We need the frame at y -185 in a drone's pod, where wing, rear legs and tank come together. x is from the centre line, z from the floor.

The shell there is 1.6 thick, 268 wide outside and reaches down to z 277. The wing is above z 474.

What meets or passes it:
- the tank, 184 wide, z 310 to 443, corners of 36, which slides through
- the tank's tray, 4 thick under z 310, with an end 60 wide
- two leg rails, 10 wide and 16 high, tops at z 304, x ±66
- two nut blocks for the wing bolts at x ±92, z 450, each bonded to the front face and held by two M4 screws 24 apart
- a ring 2.5 thick, bonded to the rear face round the tank, which carries the cowl with the engine
- cables at x ±109, z 375 to 425.

In a 3 g landing each rail pushes up with 500 N. Spilt fuel must be able to run forward along the floor. 60 a year.

Everything here lies in one plane, so a flat piece cut by laser does it. I use 6 mm plywood, which bonds well to shell and rails, and varnish it against fuel except on the bond faces, which include those under the ring and the nut blocks.

The outline leaves 0.1 to the shell for epoxy at the rear face and stops at z 468. The shell widens forward and the cut edge is square, so at the front face the gap is 0.7 at the sides and 1.1 at the bottom; thickened epoxy fills it. The tank's window is 187 x 136, which gives 1.5 each side and 3 above. The tray's slot opens into its lower edge. Ways of 14 x 50 take the cables, and a half-round notch of radius 5 at the very bottom lets fuel past.

The rails sit in slots with 0.1 all round. Each bears on 10 x 6 of plywood: 500 / 60 = 8 MPa. The weak place is the strip between slot and tank window, about 6 high. If it carried the load alone, shear would be 500 / (2 x 6 x 6) = 7 MPa, so this spot needs a load test before the first flight.

The model, in CadQuery:

```python
"""Rear frame, drawn flat: x is the pod's x, y is its z from the floor, and the thickness runs along z."""

import math
import cadquery as cq

WING_Z = 480  # chord plane
POD_Z = 400  # height of the pod's widest line
SIDES = (-1, 1)  # left, right
BOND = 0.1  # epoxy line
FIT = 0.2  # on a bonded rail or tray in its slot, both sides together
THICK_PLY = 6
CLEAR = {3: 3.4, 4: 4.5, 5: 5.5, 6: 6.6}  # ISO 273, medium
ROOT_RIB_X = 92
POD_SLEEVE_Z = (-22, 10)
POD_WALL = 1.6
POD_DRAFT = 3  # both halves lean in from the widest line
REAR_Y = -313
COWL_Y = -185
CONE_Y = 740
NOSE_Y = 802
POD_ROWS = [(REAR_Y, 114, 307, 481, 3.2, 3.3), (-250, 125, 291, 492, 4.3, 3.4), (COWL_Y, 134, 277, 496, 5, 3.5), (-60, 143, 260, 502, 3.5, 3.6), (95, 146, 254, 511, 2.5, 3.6),
            (220, 146, 254, 529, 2.5, 3.6), (400, 142, 257, 550, 2.6, 3.6), (540, 127, 267, 540, 2.5, 3.5), (660, 101, 288, 502, 2.3, 3.3), (CONE_Y, 68, 323, 463, 2.2, 2.7),
            (783, 37, 358, 434, 2, 2.1), (NOSE_Y, 9, 391, 409, 2, 2)]
BLOCK_W = 16
BLOCK_HOLES = 24
KEEL_X = 66
KEEL_Z = 304
KEEL_T = 10
KEEL_H = 16
TANK_W, TANK_H, TANK_Z, TANK_R, TANK_PLAY = 184, 133, 310, 36, 1.5
TRAY_T = 4
TRAY_TAB = 60
DRAIN_D = 8
SIDE_WAY_X = 109


def sin(a):
    return math.sin(math.radians(a))


def cos(a):
    return math.cos(math.radians(a))


def steps(a, b, count):
    return [a + (b - a) * k / count for k in range(count + 1)]


def blend(rows, at):
    """The row at any station, on curves that pass through the given rows and never overshoot them."""
    k = min(max(sum(r[0] <= at for r in rows) - 1, 0), len(rows) - 2)
    rate = lambda j, i: (rows[j + 1][i] - rows[j][i]) / (rows[j + 1][0] - rows[j][0])

    def slope(j, i):
        p, q = rate(max(j - 1, 0), i), rate(min(j, len(rows) - 2), i)
        return 2 * p * q / (p + q) if p * q > 0 else 0

    h = rows[k + 1][0] - rows[k][0]
    t = (at - rows[k][0]) / h
    return [(1 + 2 * t) * (1 - t) ** 2 * rows[k][i] + t * (1 - t) ** 2 * h * slope(k, i) + t * t * (3 - 2 * t) * rows[k + 1][i] + t * t * (t - 1) * h * slope(k + 1, i)
            for i in range(1, len(rows[0]))]


def pod_point(y, angle, inset):
    """The point at that angle round the section, so far inside the surface."""
    def at(y, angle):
        half, bottom, top, above, below = blend(POD_ROWS, y)
        n, high = (above, top - POD_Z) if sin(angle) >= 0 else (below, POD_Z - bottom)
        r = (abs(cos(angle)) ** n + abs(sin(angle)) ** n) ** (-1 / n)
        z = high * r * sin(angle)
        return cq.Vector((half - abs(z) * sin(POD_DRAFT)) * r * cos(angle), y, POD_Z + z)

    normal = (at(y + 0.5, angle) - at(y - 0.5, angle)).cross(at(y, angle + 0.01) - at(y, angle - 0.01)).normalized()
    across = cq.Vector(normal.x, 0, normal.z)
    return at(y, angle) - across * (inset / across.dot(across))


WING_BLOCK_Z = WING_Z + POD_SLEEVE_Z[0] - BLOCK_W / 2


def frame_blank(y, high):
    """The frame without its holes, cut off level at the top."""
    def point(angle):
        pair = [pod_point(y + dy, angle, POD_WALL + BOND) for dy in (0, THICK_PLY)]
        return min((p.x for p in pair), key=abs), POD_Z + min((p.z - POD_Z for p in pair), key=abs)

    points = [point(a) for a in steps(0, 360, 64)[:-1]]
    points.append(points[0])
    outline = cq.Workplane("XY").moveTo(*points[0])
    for k in range(1, len(points), 2):
        outline = outline.threePointArc(points[k], points[k + 1])
    below = cq.Workplane("XY").box(400, high - 200, THICK_PLY, centered=(True, False, False)).translate((0, 200, 0))
    return outline.close().extrude(THICK_PLY).intersect(below)


tank_window = (
    cq.Workplane("XY")
    .box(TANK_W + 2 * TANK_PLAY, TANK_H + 2 * TANK_PLAY, THICK_PLY, centered=(True, False, False))
    .edges("|Z").fillet(TANK_R)
    .translate((0, TANK_Z, 0))
)
side_way = cq.Workplane("XY").box(14, 50, THICK_PLY, centered=(True, True, False)).edges("|Z").fillet(6)

result = frame_blank(COWL_Y, WING_Z - 12).cut(tank_window)
for s in SIDES:
    result = result.cut(side_way.translate((s * SIDE_WAY_X, POD_Z, 0)))

# Leaves 0.1 for epoxy under the tray and at each side; its top runs out into the tank's window.
tray_low, tray_high = TANK_Z - TRAY_T - BOND, TANK_Z - TRAY_T + 0.75 * THICK_PLY
tray_slot = (
    cq.Workplane("XY")
    .center(0, (tray_low + tray_high) / 2)
    .rect(TRAY_TAB + FIT, tray_high - tray_low)
    .extrude(THICK_PLY)
)

# Bolt holes for the nut blocks
block_holes = (
    cq.Workplane("XY")
    .pushPoints([(side * ROOT_RIB_X + s * BLOCK_HOLES / 2, WING_BLOCK_Z) for side in SIDES for s in SIDES])
    .circle(CLEAR[4] / 2)
    .extrude(THICK_PLY)
)

keel_slots = (
    cq.Workplane("XY")
    .pushPoints([(s * KEEL_X, KEEL_Z - KEEL_H / 2) for s in SIDES])
    .rect(KEEL_T + FIT, KEEL_H + FIT)
    .extrude(THICK_PLY)
)

# Lets what is spilt run on to a drain.
limber = (
    cq.Workplane("XY")
    .center(0, pod_point(COWL_Y, -90, POD_WALL).z)
    .circle((DRAIN_D + 2) / 2)
    .extrude(THICK_PLY)
)

result = result.cut(tray_slot).cut(block_holes).cut(keel_slots).cut(limber)
```
